A valve's shaft turns by hand between two positions 60° apart, and this ring stops it at each. Lengths run rearward from the ring's seat on the body; angles run clockwise from the top, as seen from the front.

- A 4 mm radial pin, centred 4.25 mm behind the seat, turns with the shaft from 120° to 180°. Its tip is 12.5 mm from the axis, with a 0.4 mm chamfer. The ring is slid over it from the rear.
- A hard shove puts 630 N on the pin, 11 mm from the axis.
- The shaft's 19 mm head turns inside.
- Body in front: 36 mm outside, lip 33 mm inside and 1.5 mm deep.
- Next ring: seats at 8 mm, with a spigot 32.96 x 1.7 mm.
- Both neighbours have a 3.1 x 3.5 mm dowel hole at 0°, radius 13.5 mm.
- Three M4 screws pass at 90°, 210° and 330°, same radius.
- Yearly need: 3,000.

The stops are the two flanks of a window milled through the ring. Each flank lies 2 mm outside the pin's centreline at its end position, so a 4 mm pin travels exactly 60°. Because the window is open at the front, the ring slides over the fitted pin.

The window reaches 14.5 mm from the axis, 2 mm beyond the pin. Its corners have a 2.2 mm radius for the cutter. They begin 12.3 mm out, while the pin's full diameter ends at 12.1 mm, so the pin meets only straight flank. Between each flank and the nearest 4.5 mm screw hole, 2.5 mm of steel backs the blow.

The ring is turned from 303 stainless and blackened. The 20 mm bore clears the head by 0.5 mm all round. A front spigot and a rear lip centre the neighbours, and a reamed 2.98 mm hole grips one dowel that keys both.

The model, in CadQuery:

```python
"""Stop ring. z runs rearward from its seat on the body, and x points to the top."""

from math import asin, cos, degrees, hypot, radians, sin
import cadquery as cq

BODY_D, EDGE = 36, 0.3
R = BODY_D / 2
SLIP = 0.04
GRIP = 0.02  # interference of the dowel in its reamed hole
STOP_L = 8
LIP_D, LIP_L, SEAM = 33, 1.5, 0.2
STOP_BORE = 20
BOLT_R = 13.5
BOLT_AT, BOLT_HOLE = (90, 210, 330), 4.5  # for the three M4 screws
DOWEL_D = 3
TRAVEL, WINDOW_R, WINDOW_CORNER = 60, 14.5, 2.2
STOP_PIN_AT = 120
STOP_PIN_D = 4


def polar(radius, *angles):
    return [(radius * cos(radians(a)), radius * sin(radians(a))) for a in angles]


DOWEL = [(BOLT_R, 0)]
BOLTS = polar(BOLT_R, *BOLT_AT)


def stop_window():
    """The room that the stop pin sweeps; its two flanks are the stops."""
    first, last = STOP_PIN_AT, STOP_PIN_AT + TRAVEL
    half = degrees(asin(STOP_PIN_D / 2 / WINDOW_R))
    inner = polar(STOP_PIN_D / 2, first - 90, last + 90)
    outer = polar(WINDOW_R, first - half, (first + last) / 2, last + half)
    return (
        cq.Workplane("XY")
        .moveTo(*inner[0])
        .lineTo(*outer[0])
        .threePointArc(outer[1], outer[2])
        .lineTo(*inner[1])
        .close()
        .extrude(STOP_L)
        .edges("|Z")
        .filter(lambda e: hypot(e.Center().x, e.Center().y) > WINDOW_R - 0.1)
        .fillet(WINDOW_CORNER)
    )


spigot, step, end = (LIP_D - SLIP) / 2, LIP_L + SEAM, STOP_L + LIP_L
ring = (
    cq.Workplane("XZ")
    .polyline([
        (STOP_BORE / 2, 0),
        (spigot - 0.5, 0), (spigot, 0.5),
        (spigot, step),
        (R - EDGE, step), (R, step + EDGE),
        (R, end - EDGE), (R - EDGE, end),
        (LIP_D / 2, end),
        (LIP_D / 2, STOP_L),
        (STOP_BORE / 2 + EDGE, STOP_L), (STOP_BORE / 2, STOP_L - EDGE),
    ])
    .close()
    .revolve(360, (0, 0, 0), (0, 1, 0))
    .cut(stop_window())
    .cut(cq.Workplane("XY").pushPoints(BOLTS).circle(BOLT_HOLE / 2).extrude(STOP_L))
    .cut(cq.Workplane("XY").pushPoints(DOWEL).circle((DOWEL_D - GRIP) / 2).extrude(STOP_L))
)

result = ring
```
